A thermal camera core sits loose in a thin camera housing until this part holds it. 200 a year.

The datum is a 2.4 mm hole in the housing's 1 mm roof, at the roof's inner face. x runs across, y to the rear, depth downward, all in mm. An M2 screw comes down through the hole.

- Core: 11.8 wide, 7.2 long, 12.7 high. Centre at x = -8.8, depth 11.3; front at y = 4.5. It must see forward.
- Its circuit board, soldered behind it: 16.8 wide, 18 high, 0.8 thick. Centre at x = -6.5, depth 11.5; front at y = 11.7. A socket on its back, 12 wide and 2.9 deep, takes a plug from above.
- A foam pad on the core is pressed down by a block in the roof. The block hangs 2.2 into the room, at x from -13.7 to -3.9 and y from 5.5 to 10.7.
- Free room: x from -15.2 to 3.5, y from -3 to 16.5, depth 23. The holder slides in from the rear with the core on board, under a screw lug of the housing at x from -12.5 to -5.5. The lug hangs 0.8 below the roof's inner face from y = 15 on, and 2.2 at y from 19.5 to 26.5.

In a fall, core and board together push with about 4 N.

With 4 N at most, stiffness is no issue; the holder has to locate the core, keep its view free and weigh little. Laser-sintered PA12 does this in one piece.

The core stands on a floor and the foam keeps it there. Front, top and one side are open, so core and board drop in together and nothing stands before the lens. The board's lower edge and one side edge stand in a groove 1.2 mm wide, for 0.8 mm of board. Lips of 0.7 mm hold these edges and leave the back free for the plug.

Beside the core a post rises to the roof for the screw. Its 3 mm hole, 5.5 mm deep, takes a brass insert, since a thread cut in nylon would wear when the camera is serviced.

The rest is hollowed out: below the core's floor, which stays 1.2 mm thick, under the insert, and through a window in the side wall. The block is 18.1 x 16.4 x 21.8 mm and slides into the room with play.

CAD program (CadQuery, mm):

```python
"""Thermal holder. z points up, and the brief's datum lies at (-4.5, -49, 68.5)."""

import cadquery as cq

INSERT_D = 3
INSERT_HOLE = 5.5
BODY_TOP = 69.5
SLOT_PLAY = 0.2
SLOT_LEDGE = 0.7
LENS_Z = 56.2
THERMAL_Z = 57.2
NOSE_WALL = 1
CAMERA_W = 19
POCKET_Z, CEILING = LENS_Z - CAMERA_W / 2, BODY_TOP - NOSE_WALL
HOLDER_SCREW, HOLDER_FRONT, HOLDER_BACK, HOLDER_X, THIN_WALL = (-4.5, -49), -51.4, -35, (-19.5, -1.4), 1.2
THERMAL, THERMAL_Y = (11.8, 7.2, 12.7), -44.5  # held down by 4 mm foam, squeezed by a third
CARRIER, CARRIER_T, CARRIER_X, CARRIER_Z = (16.8, 18), 0.8, -11, 57  # the board that the thermal core's socket is soldered to
CARRIER_Y = THERMAL_Y + THERMAL[1] + CARRIER_T


def slab(x, y, z):
    """A block between the given limits."""
    return (
        cq.Workplane("XY")
        .box(x[1] - x[0], y[1] - y[0], z[1] - z[0], centered=False)
        .translate((x[0], y[0], z[0]))
    )


left, floor, post = HOLDER_X[0], THERMAL_Z - THERMAL[2] / 2, INSERT_D / 2 + THIN_WALL
edge, sill, face = CARRIER_X + CARRIER[0] / 2, CARRIER_Z - CARRIER[1] / 2, CARRIER_Y - CARRIER_T
holder = slab(HOLDER_X, (HOLDER_FRONT, HOLDER_BACK), (POCKET_Z, CEILING))
# The core lies on the floor, and its board stands in a groove along two of its edges
holder = (
    holder
    .cut(slab((left, HOLDER_SCREW[0] - post), (HOLDER_FRONT, face), (floor, CEILING)))
    .cut(slab((left, edge - SLOT_LEDGE), (HOLDER_SCREW[1] + post, face), (floor, CEILING)))
    .cut(slab((left, edge + SLOT_PLAY), (face - SLOT_PLAY, CARRIER_Y + SLOT_PLAY), (sill - SLOT_PLAY, CEILING)))
    .cut(slab((left, edge - SLOT_LEDGE), (CARRIER_Y, HOLDER_BACK), (sill + SLOT_LEDGE, CEILING)))
    .cut(slab((left + THIN_WALL, HOLDER_X[1] - THIN_WALL), (HOLDER_FRONT, face - SLOT_PLAY - THIN_WALL), (POCKET_Z, floor - THIN_WALL)))
)
# Under the insert its post is hollow, and the side wall has a window
under = CEILING - INSERT_HOLE - THIN_WALL
holder = (
    holder
    .cut(slab((left, edge - SLOT_LEDGE), (HOLDER_FRONT + THIN_WALL, face), (floor, under)))
    .cut(slab(HOLDER_X, (HOLDER_SCREW[1] + THIN_WALL, face - post), (floor + THIN_WALL, under)))
    .cut(cq.Workplane("XY", origin=(*HOLDER_SCREW, CEILING)).circle(INSERT_D / 2).extrude(-INSERT_HOLE))
)

result = holder
```
